The job is a reduction wheel for a miniature steering servo, driven by a small bronze pinion and fixed to a steel one.

Measured from the gearbox floor:
- Driving pinion: 13 teeth, module 0.15, 20°, profile shift +0.4, 2.37 mm over its tips, from 1.4 to 2.85, at a centre distance of 4.05 mm. The ratio is 41:13.
- The steel pinion enters from above with a stub from 1.7 to 2.7, made of seven turned-down teeth, 2.48 mm across. A shoulder lies above it. The joint must not slip.
- Torque at stall 59 mN m, in both directions; about 500 rpm in free running.
- A small gear on the same axis ends at 1.7; others turn below 1.4 and above 2.95. The housing wall is 3.55 mm from the axis.
- Greased. Quantity: 3,000 a year.

At a pitch radius of 3.075 mm, 59 mN m puts 19 N on teeth of 0.15 module. On 1 mm of width I estimate 300 MPa at the root, still to be tested. Free-cutting brass yields at about that stress, so the wheel is phosphor bronze. It is parted from bar that comes with the 41 teeth cut, then faced and reamed.

The profile shift is −0.4, to pair with the pinion's +0.4 at the standard centre distance. That thins the wheel's teeth at the root, so the spaces between them end in full rounds instead of corners.

The wheel is a plain disc 1.0 mm thick, as long as the stub, and 6.3 mm over the tips. The hole is 2.4 mm, 0.08 mm smaller than the stub. The harder steel teeth cut their own seats in it, so no key is needed, and a small chamfer starts them straight. 1.6 mm of metal between hole and tooth roots resists the press fit.

The part in CadQuery (millimetres):

```python
"""Third wheel. Z = 0 is its lower face, 1.7 mm above the gearbox floor; the stub enters from +Z."""

from math import acos, cos, radians, tan, sin
import cadquery as cq

FINE_LEAD_IN = 0.08
PAD_H = 0.15


class Gear:
    def __init__(
        self,
        teeth,
        module,
        shift,
        tip_d,
        bottom,  # heights over the gearbox floor
        top,
        thinning=0.008,  # off each tooth, for backlash
        dedendum=1.35,
        root_round=0.25,  # the height of the round root, in modules
    ):
        self.teeth = teeth
        self.module = module
        self.shift = shift
        self.tip_d = tip_d
        self.bottom = bottom
        self.top = top
        self.thinning = thinning
        self.dedendum = dedendum
        self.root_round = root_round

    @property
    def pitch_d(self):
        return self.teeth * self.module

    @property
    def root_d(self):
        return self.pitch_d + 2 * self.module * (self.shift - self.dedendum)

    @property
    def width(self):
        return self.top - self.bottom


FIRST_WHEEL = Gear(54, 0.12, -0.5, 6.61, PAD_H, 0.5)
FIRST_PINION = Gear(9, 0.15, 0.45, 1.765, FIRST_WHEEL.top, 1.7)
THIRD_WHEEL = Gear(41, 0.15, -0.4, 6.3, FIRST_PINION.top, 2.7, dedendum=1.25, root_round=0.55)
PRESSURE_ANGLE = 20
THIRD_HUB = (2.4, 0.08)


def tooth_outline(gear):
    """Involute teeth, the first of them on +X."""
    angle = radians(PRESSURE_ANGLE)
    base, tip, root = gear.pitch_d / 2 * cos(angle), gear.tip_d / 2, gear.root_d / 2
    thickness = gear.module * (radians(90) + 2 * gear.shift * tan(angle)) - gear.thinning
    foot = root + gear.root_round * gear.module

    def half(radius):
        roll = acos(base / radius)
        return thickness / gear.pitch_d + tan(angle) - angle - tan(roll) + roll

    def at(radius, turn):
        return radius * cos(turn), radius * sin(turn)

    step = radians(360 / gear.teeth)
    flank = [foot + (tip - foot) * (k / 4) ** 2 for k in range(5)]
    outline = cq.Workplane("XY").moveTo(*at(foot, -half(foot)))
    for middle in (k * step for k in range(gear.teeth)):
        rise = [at(r, middle - half(r)) for r in flank]
        fall = [at(r, middle + half(r)) for r in reversed(flank)]
        outline = (
            outline.threePointArc(rise[1], rise[2])
            .threePointArc(rise[3], rise[4])
            .threePointArc(at(tip, middle), fall[0])
            .threePointArc(fall[1], fall[2])
            .threePointArc(fall[3], fall[4])
            .threePointArc(at(root, middle + step / 2), at(foot, middle + step - half(foot)))
        )
    return outline.close()


gear = THIRD_WHEEL
hub = THIRD_HUB

result = (
    tooth_outline(gear)
    .extrude(gear.width)
    .faces(">Z")
    .workplane(origin=(0, 0, 0))
    .cskHole(hub[0], hub[0] + FINE_LEAD_IN, 90)
)
```
